- Body of a small air cylinder on a robot tool: it guides the piston, holds the air and is gripped by the tool.
- Datum: rear end face, z = 0, forward positive.
- Tool clamp: 23 mm bore, 30 mm long.
- A cover screws into each end; their faces stand 35 mm apart. From its face, each has a 21.12 mm pilot to 1 mm, a 19.6 mm neck to 2.5 mm and an M21x0.5 thread to 6 mm. The rear cover's neck carries a 19x1 O-ring.
- The piston has a 20 mm U-cup, 20.4 mm across its free lip, and a 19.94 mm guide band. Lip at z = 9.6 at home; front of band at z = 25.4 after its 10 mm stroke.
- The piston goes in from the rear, past the thread.
- Air at 0.7 MPa, proof 1.0 MPa; dry, indoors.
- 5,000 a year.

The clamp and the seal leave a wall of (23 − 20) / 2 = 1.5 mm. I turn it from 6061-T6 tube, and hard anodise and polish it for the sliding seal.

Each end opens with a 21.2 mm counterbore that centres the cover, with a 0.5 mm lead-in for the O-ring. The M21 thread follows, its crests bored to 20.55 mm so that the 20.4 mm lip passes clear. Behind it comes a relief, then a 1.3 mm ramp that squeezes the lip gently into the bore.

The smooth bore runs from z = 8.5 to 26.5, so lip and band each stay 1.1 mm inside it. Past the lead-ins, the wall is thinnest at the counterbores and reliefs, 0.9 mm: 1.0 × 21.2 / (2 × 0.9) = 12 MPa at proof pressure, which is little for this alloy.

Both ends are alike, so the barrel cannot go in the wrong way round.

CAD program (CadQuery, mm):

```python
"""Barrel."""

import cadquery as cq

BORE = 20
BODY_D = 23
FINE_EDGE = 0.15  # on thin rims
PILOT_BORE = 21.2
PILOT_L = 1
GLAND_W = 1.5
COVER_THREAD = 21
COVER_THREAD_AT = PILOT_L + GLAND_W
BARREL_L = 35
BARREL_THREAD_TO = 6.2
BARREL_RELIEF_TO = 7.2
RAMP_L = 1.3  # leads the piston seal into the bore
MOUTH_L = 0.5  # leads the cap's O-ring into the counterbore


def half_section(*corners):
    """Sketch to revolve about Z, through corners (diameter, z)."""
    return cq.Workplane("XZ").polyline([(d / 2, z) for d, z in corners]).close()


barrel = (
    cq.Workplane("XY")
    .circle(BODY_D / 2)
    .extrude(BARREL_L)
    .edges("%CIRCLE")
    .chamfer(FINE_EDGE)
    .faces(">Z")
    .workplane()
    .hole(BORE)
)

# Lead-in, counterbore, thread, relief and seal ramp; both ends are alike
end = half_section(
    (0, 0),
    (PILOT_BORE + 2 * FINE_EDGE, 0),
    (PILOT_BORE, MOUTH_L),
    (PILOT_BORE, COVER_THREAD_AT),
    (COVER_THREAD, COVER_THREAD_AT + FINE_EDGE),
    (COVER_THREAD, BARREL_THREAD_TO - FINE_EDGE),
    (PILOT_BORE, BARREL_THREAD_TO),
    (PILOT_BORE, BARREL_RELIEF_TO),
    (BORE, BARREL_RELIEF_TO + RAMP_L),
    (0, BARREL_RELIEF_TO + RAMP_L),
).revolve(360, (0, 0, 0), (0, 1, 0))
barrel = barrel.cut(end).cut(end.mirror("XY", (0, 0, BARREL_L / 2)))

result = barrel
```
